Needed 12,000 times a year, this part joins a small servo motor to the machine's plate and carries the output bearing, which bears 191 N across. Measured rearward from the plate, the 42 mm square stator stack begins at 7.8 mm and must be centred by its 25 mm bore, since the rotor, from 10.6 mm on, runs with 0.35 mm of gap; the 22 x 7 mm bearing lies at 2.8 to 9.8 mm with a 1.6 mm high wave spring ahead of it, and the end turns, with their insulator, stand 4 mm proud of the stack between radii 12.75 and 19.3, with four 2.8 mm posts at radius 19 (±60° and ±120°). The plate has a 22 mm hole for a pilot 2 mm high and M3 screws on a 31 mm square that enter 4 mm, tie screws on the same square enter 3.3 mm from behind, and an 8 mm shaft passes through a dust ring that needs a recess 20 mm across and 1.5 deep, with a hole for its 12 mm neck and a floor 1.7 mm thick, behind which its 13.8 mm bead snaps in.

The rotor's gap depends on how true the bearing sits to the stator's bore. So the bearing seat and a 24.97 mm spigot, which enters the bore by 2 mm, are cut in one set-up, with a 1.5 mm wall between them. The rest is die-cast in A380 with 1° of draft outside and 3° in the cores.

The seat begins 1.2 mm behind the plate, which gives the spring its 1.6 mm. A ring-shaped pocket, 5.2 mm deep, keeps 1.2 mm of air over the end turns and leaves a 2.6 mm floor; four lobes clear the posts.

The M3 threads run right through the 7.8 mm. Screws of 4 and 3.3 mm from the two sides then keep 0.5 mm apart. Flange and pilot are turned after painting. A relief 0.1 mm deep, out to 27 mm, keeps the pilot's root off the edge of the plate's hole.

The model, in CadQuery:

```python
"""Front cap."""

from math import cos, radians, sin, tan
import cadquery as cq

HALF = 21.2  # half the width of the casting at its parting line
FLAT = 17.1  # where its sides turn into the cut corners
DRAFT, CORE_DRAFT = 1, 3
STOCK = 0.4  # on cast faces that are machined
LEAD_IN = 0.3
HOLE_PITCH = 31  # NEMA 17: four M3 on a square, pilot 22 x 2
PILOT_D, PILOT_H = 22, 2
PILOT_CUT_D = PILOT_D - 0.02
TIE_HOLES = [(i * HOLE_PITCH / 2, j * HOLE_PITCH / 2) for i, j in ((1, 1), (-1, 1), (-1, -1), (1, -1))]
CAP_L = 7.8
BORE_D = 25
PIN_R = 19
PHASE_ANGLES, STAR_ANGLE = (60, 300, 240), 120  # where the four posts stand
WINDING_R, WINDING_DEPTH, LOBE_R = 19.6, 5.2, 2  # room for the end turns and the posts
FRONT_BEARING = (22, 12.5, 7)  # 608: outside, inner ring, width
SPIGOT_D = BORE_D - 0.03
SPIGOT_FOOT = 4.2  # how far the spigot is machined ahead of the stack's face, toward the plate
CAP_FLOOR, SPRING_GAP = 1.2, 1.6
SHAFT_HOLE_D, RELIEF_D, RELIEF_DEPTH = 12.5, 27, 0.1
DUST_RING_D = 20
DUST_RING_T = 1.5
Z_FRONT_BEARING = CAP_FLOOR + SPRING_GAP
Z_COLLAR = Z_FRONT_BEARING + FRONT_BEARING[2]


def polar(r, angle):
    return r * cos(radians(angle)), r * sin(radians(angle))


PIN_SOCKETS = [polar(PIN_R, a) for a in (*PHASE_ANGLES, STAR_ANGLE)]


def drafted(sketch, z0, z1, angle):
    """The sketch at z0, drawn to z1 and narrowing by the angle."""
    return cq.Workplane("XY", origin=(0, 0, z0)).placeSketch(sketch).extrude(z1 - z0, taper=angle)


def revolved(profile):
    """A ring through points (radius, z)."""
    return cq.Workplane("XZ").polyline(profile).close().revolve(360, (0, 0, 0), (0, 1, 0))


def winding_room(mouth, floor):
    """The ring-shaped pocket for the end turns, with a lobe at each post."""
    outline = (
        cq.Sketch()
        .circle(WINDING_R)
        .push(PIN_SOCKETS)
        .circle(LOBE_R)
        .reset()
        .clean()
        .vertices()
        .filter(lambda v: abs(v.Center().y) > 1 and abs(v.Center().Length - WINDING_R) < 1e-3)
        .fillet(1)
        .reset()
    )
    return drafted(outline, mouth, floor, CORE_DRAFT).faces("<Z").edges().fillet(0.8)


def bearing_boss(tip, foot, seat_d, seat_floor, hole_d, hole_end):
    """The boss as cast, and the core inside it."""
    lean = tan(radians(CORE_DRAFT))
    r, bore = SPIGOT_D / 2 + STOCK - 0.1, seat_d / 2 - STOCK + 0.1
    root = r + (tip - foot) * lean
    floor = seat_floor + STOCK
    boss = revolved([(0, tip), (r, tip), (root, foot + 0.6), (root + 0.6, foot), (0, foot)])
    core = revolved([
        (0, tip), (bore, tip), (bore - (tip - floor) * lean, floor),
        (hole_d / 2 + (floor - hole_end) * lean, floor), (hole_d / 2, hole_end), (0, hole_end),
    ])
    return boss, core


def front_cap_casting():
    rim, floor = CAP_L + STOCK, CAP_L - WINDING_DEPTH
    boss, core = bearing_boss(Z_COLLAR + STOCK, floor, FRONT_BEARING[0], CAP_FLOOR, SHAFT_HOLE_D, -PILOT_H)
    corners = [
        (FLAT, -HALF), (HALF, -FLAT), (HALF, FLAT), (FLAT, HALF),
        (-FLAT, HALF), (-HALF, FLAT), (-HALF, -FLAT), (-FLAT, -HALF),
    ]
    outline = cq.Sketch().polygon(corners + corners[:1]).vertices().fillet(1.2).reset()
    pilot = revolved([(0, 0), (PILOT_D / 2 + STOCK + 0.1, 0), (PILOT_D / 2 + STOCK, -PILOT_H), (0, -PILOT_H)])
    return (
        drafted(outline, rim, -STOCK, DRAFT)
        .faces("<Z").edges().chamfer(STOCK + 0.3)
        .union(pilot)
        .cut(winding_room(rim, floor))
        .union(boss)
        .cut(core)
    )


def spigot_cut(face, tip, seat_d, seat_floor):
    """What is machined off the stack's side of a casting: the face, the spigot, and the bearing seat with their lead-ins."""
    r, seat, foot, c = SPIGOT_D / 2, seat_d / 2, face - SPIGOT_FOOT, LEAD_IN
    return revolved([(0, seat_floor), (seat, seat_floor), (seat, tip - c), (seat + c, tip), (r - c, tip), (r, tip - c), (r, foot),
                     (r + 1.5, foot), (r + 1.5, face), (30, face), (30, tip + 1), (0, tip + 1)])


r = PILOT_CUT_D / 2
cap = front_cap_casting().cut(spigot_cut(CAP_L, Z_COLLAR, FRONT_BEARING[0], CAP_FLOOR))
# NEMA 17 flange and pilot, with a shallow relief round the pilot's root
cap = cap.cut(revolved([(r - LEAD_IN, -PILOT_H), (r, LEAD_IN - PILOT_H), (r, RELIEF_DEPTH), (RELIEF_D / 2 - 0.5, RELIEF_DEPTH),
                        (RELIEF_D / 2, 0), (30, 0), (30, -PILOT_H)]))
cap = cap.cut(cq.Workplane("XY", origin=(0, 0, -PILOT_H)).circle(DUST_RING_D / 2).extrude(DUST_RING_T))
# M3 through: the user's screws may enter 4 from the front, the tie screws enter 3.3 from behind
cap = (
    cap.copyWorkplane(cq.Workplane("XY").workplane(invert=True))
    .pushPoints(TIE_HOLES)
    .cskHole(3, 3 + 2 * LEAD_IN, 90)
)

result = cap
```
